Garnet reaches our waterjet head through a soft hose of 6.35 mm bore, drawn along by the jet's suction. Please design the piece that connects the hose to the head. The user pushes the hose on and pulls it off by hand.

The head has an M8x1 port with a flat seat, 14 mm across and sunk into the body. Along the port's axis, the seat lies 16 mm from the jet. The axis leans 30 degrees from square to the jet, upstream as it goes out. On its downstream side the seat therefore runs out through the body's round wall, only 4 mm from the port's axis. Inside, the port opens onto a carbide insert, a cylinder of 11.97 mm round the jet, which this piece must not touch. The insert's garnet hole is 4 mm.

The flow is 0.35 kg/min of 80 mesh garnet with air, at no pressure. The hose tugs as the head turns and tilts, and everything is wet. One per head, 200 heads a year.

There is only suction in the hose, so a plain push-on spigot will do. The nipple is turned from 304, which stays free of rust in the spray.

- **Spigot:** 6.6 mm across and 13 mm long, tapered over the last 1.5 mm to start the hose. It stretches the hose by 0.25 mm, which I estimate holds about 50 N, still to be tested.
- **Bore:** 4 mm right through, the same as the insert's hole. It is about 20 grains wide.
- **Strength:** a 50 N sideways pull at the tip bends the 6.6 mm section at the seat with 50 x 17 / 24.4 = 35 MPa.
- **Thread end:** it goes 7 mm in. Because the port leans, one edge of the end then lies only about 0.15 mm from the insert, so a longer thread would hit it.
- **Hexagon:** 9.525 mm, 11 mm over its corners, which fits the sunk seat. A 1.5 mm relief behind the thread lets its shoulder sit flat. On the downstream side the shoulder hangs up to 0.6 mm over the seat's edge, for about a quarter of its round; the rest carries it.

The model, in OpenSCAD:

```openscad
// Abrasive nipple. M8x1 into the body; the machine's garnet hose is pushed on its 1/4 inch spigot.
// Its origin is the middle of the port's seat, and Z runs out along the port's axis. NIPPLE_SEAT and NIPPLE_OUT are counted from the jet.

$fn = 96;

LEAD_IN = 0.5;
RELIEF_W = 1.5;
RELIEF_UNDER = 0.7;
GARNET_BORE = 4;
NIPPLE_SEAT = 16;
NIPPLE_OUT = 33;
NIPPLE_AF = 9.525;
NIPPLE_HEX = 4;
HOSE_D = 6.6;  // stretches a hose of 1/4 inch bore by 0.25, which then holds about 50 N
NIPPLE_M = 8;
NIPPLE_IN = 7;

eps = 0.01;

// A hexagon with its corners chamfered at both ends.
module hexagon(af, z0, z1) {
    r = af / 2;
    c = 0.06 * af;
    intersection() {
        translate([0, 0, z0])
            linear_extrude(z1 - z0)
                circle(r / cos(30), $fn = 6);
        rotate_extrude()
            polygon([[0, z0], [0.97 * r, z0], [1.18 * r, z0 + c],
                     [1.18 * r, z1 - c], [0.97 * r, z1], [0, z1]]);
    }
}

// Points of a section, going up: an outside thread with a chamfer at its start and the relief past its end.
function fine_thread(m, start, end, lead) =
    let (r = m / 2)
    [[r - lead, start], [r, start + lead], [r, end],
     [r - RELIEF_UNDER, end], [r - RELIEF_UNDER, end + RELIEF_W]];

inner = -NIPPLE_IN;
outer = NIPPLE_OUT - NIPPLE_SEAT;
r = HOSE_D / 2;

difference() {
    union() {
        hexagon(NIPPLE_AF, 0, NIPPLE_HEX);
        rotate_extrude()
            polygon(concat(
                [[0, inner]],
                fine_thread(NIPPLE_M, inner, -RELIEF_W, RELIEF_UNDER),
                [[r, NIPPLE_HEX], [r, outer - 1.5], [r - LEAD_IN, outer], [0, outer]]
            ));
    }
    translate([0, 0, inner - eps])
        cylinder(h = outer - inner + 2 * eps, d = GARNET_BORE);
}
```
